A robot gripper needs its camera held where it sees the fingertips, 94 mm ahead of and 16 mm below the floor of a seat on the gripper, over jaws that rise 17 mm above that floor from 37 to 48 mm ahead. All lengths start at the seat's back wall: the seat is 23 mm wide and 18.4 long, with pilot holes for M2.5 screws 12 mm ahead and 6.5 mm each side, and a pocket in its floor, 7.4 mm long and 3.6 deep, runs 3 mm back under a lip whose underside is 0.8 mm below the floor. The camera board is 32 mm square and 1.6 thick, with holes on a 28 mm square, a 15 mm lens holder on a 24 x 4 mm lug, an 18.4 mm wide lens that reaches 19.4 mm ahead of the board's front, and a separate plate screwed on behind; a bump may push it forward until the wrist drive gives way at 2.9 N m, about an axis 15.8 mm below the floor, and 300 are made yearly.

I put the camera 55 mm above the seat and tilt it 25° down. The line from lens to fingertips then passes about 6 mm over the jaws. At that height a bump reaches 2900 / 70.8 = 41 N before the wrist yields.

That load bends the blade, so the piece is solid PLA, printed on its side with the layers running from foot to tray. A faceted keel down the back makes the blade 7.5 mm deep near the foot, where a flat one would be 2.7. I estimate 25 MPa at worst, to be tested.

A forward push lifts the back of the foot. A 3 mm toe there hooks under the seat's lip with 0.3 mm of room, so it bears only in a knock and the two screws hold the foot down otherwise. It slides in backward.

The tray is 40 mm wide, with a 32.4 mm seat that locates the board, four posts under its holes and an opening for lens and lug.

CAD program (CadQuery, mm):

```python
"""Camera stalk. The origin is on the wrist axis, x ahead and z up; the seat's back wall is at x = 75.3 and its floor at z = 15.8."""

import math
import cadquery as cq

SIDES = (1, -1)
FAR = 120  # a cut that runs right through
SEAM = 0.3
M2_PILOT = 1.6
M25_CLEAR = 2.8
ROOM = 0.2
LEAD_IN = 0.6
BOARD_T = 1.6
STALK_FOOT_X, STALK_FOOT_Y, STALK_FOOT_Z, STALK_SCREW = (75.5, 90.5), 11.3, (15.8, 18.8), (87.3, 6.5)
TOE_L = 3
TOE_Z = (12.5, 14.7)
HEEL_L = 4
STALK = [(STALK_FOOT_Z[1], STALK_FOOT_X[0], 77, 84.5, 10.8), (21.5, 73.5, 77.2, 81.5, 10.3), (27, 70, 74.8, 77.5, 10.2), (46, 63.5, 66.3, 69, 18.5)]  # z, keel, back, front, half width
KEEL_Y = 4  # half the flat of the faceted keel down the blade's back
TRAY_AT, TRAY_TILT = (78.3, 0, 70.8), 25
TRAY_TOP, TRAY_FOOT, TRAY_Y, TRAY_T, TRAY_FLOOR = 22, -24.5, 20, 4.8, 2
TRAY_BLEND, TRAY_BLEND_Y = [(-20, 0), (-23.5, 0.6), (-26.5, 2.1), (-28, 3.5), (-26, 0)], 17
LENS_OPENING, LUG_OPENING = 21, (29, 8)
PLATE_GAP = 0.8
CAMERA_W, CAMERA_HOLES, CAMERA_Z, CAMERA_POST = 32, 28, -TRAY_T - PLATE_GAP, 5.5


def both_sides(half):
    """An outline that is symmetric about its first axis."""
    return [*half, *((u, -v) for u, v in reversed(half))]


def section(plane, outline):
    return cq.Wire.makePolygon([plane.toWorldCoords(p) for p in outline], close=True)


def polar(radius, degrees):
    return radius * math.cos(math.radians(degrees)), radius * math.sin(math.radians(degrees))


STALK_SPOTS = [(STALK_SCREW[0], s * STALK_SCREW[1]) for s in SIDES]
TILT_COS, TILT_SIN = polar(1, TRAY_TILT)
TRAY = cq.Plane(origin=TRAY_AT, xDir=(TILT_SIN, 0, TILT_COS), normal=(TILT_COS, 0, -TILT_SIN))


def on_tray(z):
    """A workplane at a height above the tray's front."""
    return cq.Workplane(TRAY).workplane(offset=z)


foot_h = STALK_FOOT_Z[1] - STALK_FOOT_Z[0]
stalk = (
    cq.Workplane("XY", origin=(STALK_FOOT_X[0], 0, STALK_FOOT_Z[0]))
    .box(STALK_FOOT_X[1] - STALK_FOOT_X[0], 2 * STALK_FOOT_Y, foot_h, centered=(False, True, False))
    .edges("|X and >Z")
    .chamfer(STALK_FOOT_Y - STALK[0][-1])
)

back, tip, heel = STALK_FOOT_X[0], STALK_FOOT_X[0] - TOE_L, STALK_FOOT_X[0] + HEEL_L
toe = (
    cq.Workplane("XZ")
    .polyline([(heel, STALK_FOOT_Z[0]), (heel, TOE_Z[0]), (tip, TOE_Z[0]), (tip, TOE_Z[1] - LEAD_IN), (tip + LEAD_IN, TOE_Z[1]), (back, TOE_Z[1]), (back, STALK_FOOT_Z[0])])
    .close()
    .extrude(STALK_FOOT_Y, both=True)
)
stalk = stalk.union(toe)

tray_end = cq.Plane(origin=TRAY.toWorldCoords((TRAY_FOOT, 0, 0)), xDir=TRAY.zDir, normal=TRAY.xDir)
sections = [
    section(cq.Plane.XY(origin=(0, 0, z)), both_sides([(keel, KEEL_Y), (back, y), (front, y)]))
    for z, keel, back, front, y in STALK
]
sections.append(section(tray_end, both_sides([(-TRAY_T - SEAM, KEEL_Y), (-TRAY_T, TRAY_Y), (0, TRAY_Y)])))
blade = cq.Workplane(obj=cq.Solid.makeLoft(sections, True))
stalk = stalk.union(blade)

tray = (
    on_tray(-TRAY_T)
    .center(TRAY_FOOT, 0)
    .box(TRAY_TOP - TRAY_FOOT, 2 * TRAY_Y, TRAY_T, centered=(False, True, False))
)
stalk = stalk.union(tray)

# the blend from the blade into the tray
blend = (
    cq.Workplane(cq.Plane(origin=TRAY_AT, xDir=TRAY.xDir, normal=(0, 1, 0)))
    .polyline(TRAY_BLEND)
    .close()
    .extrude(TRAY_BLEND_Y, both=True)
)
stalk = stalk.union(blend)

top = stalk.vertices(">Z").val().Z - SEAM
stalk = stalk.cut(
    cq.Workplane("XY", origin=(0, 0, top)).box(FAR, 2 * TRAY_Y, FAR, centered=(False, True, False))
)  # breaks the tray's top edge

# a seat that locates the camera's board, and room for the parts on its front
seat, room, front = CAMERA_W / 2 + ROOM, CAMERA_W / 2 - 1, CAMERA_Z + BOARD_T
stalk = (
    stalk
    .cut(on_tray(-TRAY_T).rect(2 * seat, 2 * seat).extrude(front + TRAY_T))
    .cut(on_tray(front).rect(2 * room, 2 * room).extrude(-TRAY_FLOOR - front))
    .union(on_tray(front).rarray(CAMERA_HOLES, CAMERA_HOLES, 2, 2).circle(CAMERA_POST / 2).extrude(-TRAY_FLOOR - front))
    .cut(on_tray(-TRAY_T).rarray(CAMERA_HOLES, CAMERA_HOLES, 2, 2).circle(M2_PILOT / 2).extrude(TRAY_T))
    .cut(on_tray(-TRAY_T).circle(LENS_OPENING / 2).extrude(TRAY_T))
    .cut(on_tray(-TRAY_T).slot2D(*LUG_OPENING).extrude(TRAY_T))
    .cut(cq.Workplane("XY", origin=(0, 0, STALK_FOOT_Z[0])).pushPoints(STALK_SPOTS).circle(M25_CLEAR / 2).extrude(foot_h))
)

result = stalk
```
